- Front wall of a welding positioner's frame: it ties the two side cheeks together and shields the leads under a tray.
- Datum: the tilt axis, at the frame's middle.
- Cheeks: inner faces 268 mm to either side. The apron's outer face lies 215 mm in front of the axis.
- Sole plate: upper face 515 mm below the axis. Tray: top 302 mm below, meeting the apron's back.
- Moving above it: a round table, 500 mm across, top face 153 mm above the axis, which tilts 90° forward. Work on it may overhang.
- Load: the drive's 1960 N m peak enters one cheek and the stop is on the other; front and rear aprons, 420 mm apart, may have to carry it across.
- Spatter falls on it; hands touch its edges.
- 200 a year.

The table's rim decides the top edge. It swings on a radius of √(250² + 153²) = 293 mm, so where it passes the apron's back, 205 mm in front of the axis, it is 209 mm below the axis. A straight top at the height of the shoulders, 188 mm below, would be struck.

I therefore scoop the middle down to 302 mm, level with the tray. That leaves 93 mm under the rim as it passes. At 90° the rim hangs 250 mm below the axis, only 52 mm above the tray, so work must overhang by less than 52 mm there. The shoulders stay high for a long weld to each cheek, and the scoop has 46 mm radii at its bottom corners.

In 10 mm S235 the scooped section is 213 mm high. If the aprons alone carried the peak, each would see 1960 / 0.42 = 4.7 kN of shear, or 2.2 N/mm².

It is laser-cut in one outline, its edges are ground, and it is painted after welding. Hands touch the top edge, scoop included, and a plain cut would leave it sharp, so the rim has a 0.4 mm chamfer on both faces, ground before welding. It runs all round; at the cheeks and the sole plate it does the fillet welds no harm.

The model, in FreeCAD:

```python
"""Front apron, lying flat: x runs across and y up, both from the tilt axis; z = 0 is its back face, 205 mm in front of the axis."""

import math
import FreeCAD as App
import Part
from FreeCAD import Vector

TILT_AT = (-78, -705, 530)
EDGE_BREAK = 0.4  # the chamfer on cut edges that a hand meets
FLOOR = -TILT_AT[2]
SOLE_T = 15
CHEEK_IN = 268
DECK_FOOT = FLOOR + SOLE_T
APRON_T = 10
APRON_TOP = -188
TRAY_TOP = -302
APRON = [(CHEEK_IN, DECK_FOOT, 0), (CHEEK_IN, APRON_TOP, 0), (216, -220, 32), (136, TRAY_TOP + 46, -46), (-136, TRAY_TOP + 46, -46), (-216, -220, 32), (-CHEEK_IN, APRON_TOP, 0), (-CHEEK_IN, DECK_FOOT, 0)]


def normal(p, q):
    """The angle of the outward normal of the straight from circle p to circle q."""
    return math.atan2(q[1] - p[1], q[0] - p[0]) - math.acos((p[2] - q[2]) / math.dist(p[:2], q[:2]))


def runs(circles):
    """An outline drawn anticlockwise round circles (a, b, r; r < 0 is hollow, 0 sharp): for each, where it arrives, passes and leaves, and r."""
    normals = [normal(p, q) for p, q in zip(circles, circles[1:] + circles[:1])]
    out = []
    for k, (a, b, r) in enumerate(circles):
        turn = (normals[k] - normals[k - 1]) % math.tau - (math.tau if r < 0 else 0)
        out.append((*[Vector(a + r * math.cos(normals[k - 1] + turn * f), b + r * math.sin(normals[k - 1] + turn * f), 0) for f in (0, 0.5, 1)], r))
    return out


def outline(circles):
    """The face inside that outline."""
    path, edges = runs(circles), []
    for (start, middle, end, r), after in zip(path, path[1:] + path[:1]):
        if r:
            edges.append(Part.Arc(start, middle, end).toShape())
        edges.append(Part.LineSegment(end, after[0]).toShape())
    return Part.Face(Part.Wire(edges))


apron = outline(APRON).extrude(Vector(0, 0, APRON_T))
rims = [e for e in apron.Edges if abs(e.CenterOfMass.z - APRON_T / 2) > APRON_T / 4]  # back and front
result = apron.makeChamfer(EDGE_BREAK, rims)
Part.show(result)
```
